In a humanoid's foot, a force sensor must stand on four rubber bushes. The sensor is 85 mm across, and its flat underside, the datum, has four M5 threads on a 68 mm circle, straight ahead, behind and to the sides. The bushes are 26 mm across and 5 mm thick when free. They stand 50 mm to either side, 105 mm ahead and 68 mm behind the centre, with their upper faces 5 mm below the datum and a sole plate 9.5 mm below it. An M5 shoulder screw comes up through each, its shoulder ending at the bush's upper face. A front bush pushes up with 500 N at most, and the rubber mustn't be squeezed beyond a quarter of its thickness. The cover's roof is 1 mm above the datum; four 9 mm posts stand 68 mm to either side, 137 mm ahead and 93 mm behind. We build 20 a year.

The load comes in at four points and leaves through a disc, which suggests a hub with four arms. I mill it from 7075-T6 from both faces.

The arms are 7 mm thick. From the sensor's edge to a front bush they reach 74 mm, and are about 55 mm wide at the root: 500 × 74 / (55 × 7² / 6) = 82 MPa. Stiffness decides more than strength. The tip gives about 0.65 mm, and at 5 mm thickness it would give 2.7 times as much.

Over each bush the arm is recessed to 5 mm, where the rubber bears. Around it stands a ring of 37 mm outside and 31 mm inside, so that the bush can bulge. The ring ends 0.7 mm above the sole plate and lands there when the rubber is squeezed by (0.5 + 0.7) / 5 = 24 %.

The sensor's screws are countersunk from below, since as little as 2.5 mm is free there at rest. When the rings land, the arms have bent too, which leaves 2.5 - 0.7 - 0.65 = 1.15 mm at worst. The bushes' screws find M5 threads in the arms.

CAD program (build123d, mm):

```python
"""Sensor plate. z = 0 is at the bushes' upper faces, so that the datum, the sensor's underside, is at z = 5; -y is ahead. Four arms reach out to the bushes. A ring round each lands on the sole plate when the rubber is squeezed by 24 %."""

import math
from collections import namedtuple
from build123d import *

Thread = namedtuple("Thread", "pitch clear head key sink")
M = {2: Thread(0.4, 2.4, 3.8, 1.5, 4.4), 2.5: Thread(0.45, 2.9, 4.5, 2, 5.2), 3: Thread(0.5, 3.4, 5.5, 2.5, 6.2), 4: Thread(0.7, 4.5, 7, 3, 7.8),
     5: Thread(0.8, 5.5, 8.5, 4, 9.5), 6: Thread(1, 6.6, 10, 5, 11), 8: Thread(1.25, 9, 13, 6, 14)}
BUSH_GAP = 4.5
SENSOR_PLATE_T = 5
STOP_D, STOP_BORE, STOP_GAP, SPIDER_T, SPIDER_ROOT = 37, 31, 0.7, 7, 64
SENSOR_D = 85
SENSOR_BOTTOM_PCD = 68
BUSHES = [(x, y) for x in (-50, 50) for y in (-105, 68)]  # under the ball of the foot and the heel
UP = (0, 0, 1)
OUT = (1, 0, 0)
BACKWARD = (0, 1, 0)
BENEATH = (Align.CENTER, Align.CENTER, Align.MAX)
ORIGIN = Location()
FLIP = Rot(180, 0, 0)


def rise(z):
    return Pos(0, 0, z)


def ring_of(pcd, count, start=0):
    return [(pcd / 2 * math.cos(a), pcd / 2 * math.sin(a)) for a in (math.radians(start + 360 * k / count) for k in range(count))]


def wrapped(circles, inset=0.0):
    """The face inside a band drawn anticlockwise round circles (x, y, radius)."""
    circles = [(Vector(x, y), r - inset) for x, y, r in circles]
    normals = []
    for (a, ra), (b, rb) in zip(circles, circles[1:] + circles[:1]):
        normals.append(math.atan2((b - a).Y, (b - a).X) - math.acos((ra - rb) / (b - a).length))
    on = lambda k, angle: circles[k][0] + Vector(math.cos(angle), math.sin(angle)) * circles[k][1]
    edges = []
    for k, leave in enumerate(normals):
        sweep = (leave - normals[k - 1]) % math.tau
        edges += [Edge.make_three_point_arc(on(k, leave - sweep), on(k, leave - sweep / 2), on(k, leave)), Edge.make_line(on(k, leave), on((k + 1) % len(circles), leave))]
    return Face(Wire(edges))


def prism(face, axis, start, end):
    """A face drawn in (y, z), (x, z) or (x, y), run along axis "x", "y" or "z"."""
    plane, way = {"x": (Plane.YZ, Vector(OUT)), "y": (Plane.XZ, Vector(BACKWARD)), "z": (Plane.XY, Vector(UP))}[axis]
    return Solid.extrude(Pos(way * start) * (plane * face), way * (end - start))


def pad(face, axis, start, end):
    add(prism(face, axis, start, end))


def holes(at, points, d, depth, mode=Mode.SUBTRACT):
    with Locations(*[at * Pos(*p) for p in points]):
        Cylinder(d / 2, depth, align=BENEATH, mode=mode)


def bosses(at, points, d, height):
    holes(at * rise(height), points, d, height, Mode.ADD)


def tapped(at, points, m, depth, through=False):
    """Threads at their major diameter; a blind one is drilled three pitches deeper."""
    holes(at, points, m, depth)
    if not through:
        holes(at, points, m - M[m].pitch, depth + 3 * M[m].pitch)


def countersunk(at, points, m, depth):
    """For ISO 10642 heads."""
    holes(at, points, M[m].clear, depth)
    with Locations(*[at * Pos(*p) for p in points]):
        Cone(m / 2, 1.12 * m, 0.62 * m, align=BENEATH, mode=Mode.SUBTRACT)


under, rim = SENSOR_PLATE_T - SPIDER_T, STOP_GAP - BUSH_GAP
with BuildSketch(mode=Mode.PRIVATE) as spider:
    Circle(SENSOR_D / 2 + 1.5)
    add([wrapped([(0, 0, SPIDER_ROOT / 2), (x, y, STOP_D / 2 + 1.5)]) for x, y in BUSHES])
    fillet([v for v in spider.vertices() if math.hypot(v.X, v.Y) < SENSOR_D - 10], 9)
with BuildPart() as plate:
    pad(spider.face(), "z", under, SENSOR_PLATE_T)
    bosses(rise(rim), BUSHES, STOP_D, under - rim)
    holes(ORIGIN, BUSHES, STOP_BORE, -rim)
    countersunk(rise(under) * FLIP, ring_of(SENSOR_BOTTOM_PCD, 4), 5, SPIDER_T)
    tapped(rise(SENSOR_PLATE_T), BUSHES, 5, SENSOR_PLATE_T, through=True)

result = plate.part
```
